The sensing handle of a crane has a head in three storeys, and you design the middle one. It carries the display and two push buttons, and encloses the circuit board. The load hangs on a load cell inside, so this part sees only knocks and the clamping between its neighbours.

Datum: handle axis and lower joint; the front faces the operator. The upper joint is 51 mm higher. Each neighbour has a 4 mm lip that enters your part. The lower lip reaches 51.7 mm to each side and back, and 66.7 mm forward, with 27.7 mm corners; the upper one 47.7, 49.7 and 63.7 mm, with 31.7 mm corners. The board, 6 mm up, reaches 49 mm sideways and 64 mm forward; its front corners are cut off, 17 mm along the front and 18 mm along the sides.

The display is 36 × 24 mm, with a 22 × 16 × 10 mm body behind and two small tapping screws 30 mm apart. The buttons have 12 mm threads, 15 mm bezels and nuts 14 mm across flats. Oily hands, 5 to 40 °C; 100 a year.

At 100 a year a mould can't pay, so the band is printed in PETG, which tolerates oil and knocks. It prints upright. The inside narrows from the lower lip's outline to the upper one's between 40 and 47 mm of height, a slope steep enough to need no support.

Each joint has 0.3 mm of play round its lip. The outside bulges to 120 × 138 mm at mid-height, with side walls of 5 mm at the foot and up to about 9 mm above.

The front is curved, but display and buttons need flat seats. The display's is cut 75 mm from the axis, with a 22.6 × 16.6 mm window and two 1.7 mm screw holes. The buttons stand 29 mm to each side, where the front already curves away, so their 16 mm seats lie 2 mm deeper to be flat all over.

Behind each button a 21 mm pocket leaves a 4 mm panel, and makes room for a socket on the nut.

The part in CadQuery (millimetres):

```python
"""Head band."""

import cadquery as cq

BAND_HIGH = 51
BAND_PLAN, BAND_ROOM, BAND_MOUTH = (60, 78, 60, 42), (52, 67, 52, 28), (48, 64, 50, 32)  # half width, front, back, corner
LIP = 4
PANEL_T = 4
KEY_POCKET = 21
KEY_AT, KEY_FACE, PANEL_Z, DISPLAY_FACE, DISPLAY_SCREWS = 29, 73, 27, 75, 15


def plan(size, z, inset=0):
    half, front, back, corner = (v - inset for v in size)
    section = cq.Workplane("XY", origin=(0, (back - front) / 2, z)).rect(2 * half, front + back).val()
    return section.fillet2D(corner, section.Vertices())


outside = cq.Solid.makeLoft(
    [plan(BAND_PLAN, z, inset) for z, inset in ((0, 3), (10, 0.7), (24, 0), (40, 1), (BAND_HIGH, 4.5))]
)
room = cq.Solid.makeLoft(
    [
        plan(BAND_ROOM, 0),
        plan(BAND_ROOM, BAND_HIGH - 11),
        plan(BAND_MOUTH, BAND_HIGH - LIP),
        plan(BAND_MOUTH, BAND_HIGH),
    ],
    True,
)
band = cq.Workplane(obj=outside).cut(cq.Workplane(obj=room))

# display and keys
panel = cq.Workplane("XZ", origin=(0, -DISPLAY_FACE, PANEL_Z))
key_face = cq.Workplane("XZ", origin=(0, -KEY_FACE, PANEL_Z))
pocket_floor = cq.Workplane("XZ", origin=(0, -KEY_FACE + PANEL_T, PANEL_Z))
keys = [(side * KEY_AT, 0) for side in (1, -1)]
screws = [(side * DISPLAY_SCREWS, 0) for side in (1, -1)]

band = (
    band.copyWorkplane(panel)
    .rect(37, 25)
    .cutBlind(6)
    .copyWorkplane(panel)
    .rect(22.6, 16.6)
    .cutBlind(-12)
    .copyWorkplane(key_face)
    .pushPoints(keys)
    .circle(16 / 2)
    .cutBlind(DISPLAY_FACE - KEY_FACE + 6)
    .copyWorkplane(panel)
    .pushPoints(keys)
    .circle(12.3 / 2)
    .cutBlind(-14)
    .copyWorkplane(pocket_floor)
    .pushPoints(keys)
    .circle(KEY_POCKET / 2)
    .cutBlind(-(12 - PANEL_T + 2))
    .copyWorkplane(panel)
    .pushPoints(screws)
    .circle(1.7 / 2)
    .cutBlind(-10)
)

result = band
```
